A nozzle hangs on a rod below each motor of a spraying aircraft, and the mount between them must give way when crops push the nozzle sideways with up to 50 N, then bring it back pointing the same way. Take z = 0 at the feet of four 8 mm posts at (±11, ±11): a metal ring of 24.6 mm bore and 40 mm outside clamps the mount against them, held 2.5 mm away by 4.5 mm spacers, and the 16 mm rod, 3 mm in wall, starts at z = −20 with an 8 mm wide notch in its top on the −x side; a hose enters the rod below z = −54. Pesticide, sun and 0 to 45 °C are normal, and 4,000 are needed a year.

The mount is a spring as much as a holder, so I mould it in one piece from silicone, which stays supple in sun and cold. A metal bracket would pass every knock on to the rod.

The flange is 40 mm across and 3 mm thick. Four 4.5 mm holes pass the spacers, which stop the clamping at 2.5 mm: the rubber is squeezed by a sixth however hard the screws are tightened.

Below it a sleeve reaches down to z = −51, just above the hose. It grips 31 mm of the rod in a 15.8 mm bore, 0.2 mm undersize. The last 6 mm are only 19 mm across outside, as a seat for a hose clamp, since friction alone might let the rod creep out.

A key 7.8 mm wide and 6 mm deep sits in the rod's notch, so the nozzle can't turn. How far the mount leans at 50 N is to be tested.

The part in CadQuery (millimetres):

```python
"""Rod mount."""

import cadquery as cq

ROD_D = 16
ROD_Z = (-188, -45)
SLOT_W = 8
MOUNT_Z, MOUNT_T, MOUNT_L, MOUNT_R = -25, 3, 51, 20
SPACER_D = 4.5
MOUNT_SCREWS = [(x, y) for x in (-11, 11) for y in (-11, 11)]
ROD_KEY = 6

grip, seat = ROD_D / 2 - 0.1, ROD_Z[1] - MOUNT_Z

# keys the rod
key = (
    cq.Workplane("XY", origin=(0, 0, seat))
    .moveTo(-7.25, 0)
    .rect(3.5, SLOT_W - 0.2)
    .extrude(-ROD_KEY)
)

mount = (
    cq.Workplane("XZ")
    .polyline([
        (7, 0),
        (MOUNT_R, 0),
        (MOUNT_R - 0.1, -MOUNT_T),
        (12, -MOUNT_T),
        (11.3, -4),
        (10.8, 7 - MOUNT_L),
        (9.5, 6 - MOUNT_L),
        (9.5, -MOUNT_L),
        (grip, -MOUNT_L),
        (grip, seat),
        (6.7, seat),
    ])
    .close()
    .revolve(360, (0, 0, 0), (0, 1, 0))
    .union(key)
    .faces(">Z")
    .workplane(origin=(0, 0, 0))
    .pushPoints(MOUNT_SCREWS)
    .hole(SPACER_D)
)

result = mount
```
